- Holds a urethane buffer at the end of a short linear axis; four per loader, 240 a year.
- Datum: the flat mounting surface. The buffer is 20 across, with an M6 stud 10 long; its axis lies 17 above the surface, parallel to the travel.
- A limit switch 6 high lies on the surface in front of the stop, under the buffer.
- In the tightest place, a moving plate passes 28 above the surface, and guide blocks pass on both sides with 42 between them.
- In an overrun the buffer pushes back with about 2.8 kN on average, and up to twice that at the peak.
- It must come off from above for service. Coolant mist.

The room is a channel 42 wide and 28 high, so the stop is a plain block 38 wide and 27 high: 2 mm free on each side and 1 above. It is milled from 6061 and anodised.

An M6 thread, 12 deep, takes the buffer's stud at 17. The buffer's lower edge is then at 7, which leaves 1 mm over the switch while the buffer is at rest. In an overrun that gap closes. Urethane keeps its volume, so squeezed by a sixth of its length the buffer is already 22 across, and 5.6 kN, or 18 N/mm2 on its section, squeeze it further. It can spread sideways, but it also presses on the switch and, in the tightest place, on the moving plate, which is only 1 mm above it at rest and rubs along it: test the switch and look the buffer over for tears after every overrun, before the axis runs again.

The push acts above the base and tips the block about its rear edge. Two M6 screws stand side by side, 15 in front of that edge, in a block 30 long. At 5.6 kN they carry 5.6 x 17 / 15 = 6.3 kN together, or 3.2 kN each, well within an M6 screw. Friction alone won't hold such a peak, so the screws also take shear.

Their heads sink 7 into the top, where the moving plate can't touch them. The 20 mm left beneath the heads is clamped solid.

The part in CadQuery (millimetres):

```python
"""Stop."""

import cadquery as cq

PITCH = {3: 0.5, 4: 0.7, 5: 0.8, 6: 1, 8: 1.25, 10: 1.5, 12: 1.75, 20: 2.5}  # ISO 261, coarse
CLEAR = {3: 3.4, 4: 4.5, 5: 5.5, 6: 6.6, 8: 9, 10: 11}  # ISO 273, medium
COUNTERBORE = {3: 6, 4: 8, 5: 9.5, 6: 11, 8: 15}
STOP, STOP_AXIS, STOP_SEAT = (30, 38, 27), 17, 20
STOP_HOLES = [(STOP[0] / 2, -11), (STOP[0] / 2, 11)]
BUFFER_STUD = 10


def blind_tap(plane, thread, depth):
    """A threaded hole's nominal bore, with its tap drill running two pitches deeper."""
    drill = round(thread - PITCH[thread], 1)
    return (
        plane.circle(thread / 2).extrude(depth)
        .union(plane.circle(drill / 2).extrude(depth + 2 * PITCH[thread]))
    )


def make_stop():
    return (
        cq.Workplane("XY")
        .box(*STOP, centered=(False, True, False))
        .faces(">Z").workplane(origin=(0, 0, STOP[2]))
        .pushPoints(STOP_HOLES)
        .cboreHole(CLEAR[6], COUNTERBORE[6], STOP[2] - STOP_SEAT)
        .cut(blind_tap(cq.Workplane("YZ", origin=(0, 0, STOP_AXIS)), 6, BUFFER_STUD + 2))
    )


result = make_stop()
```
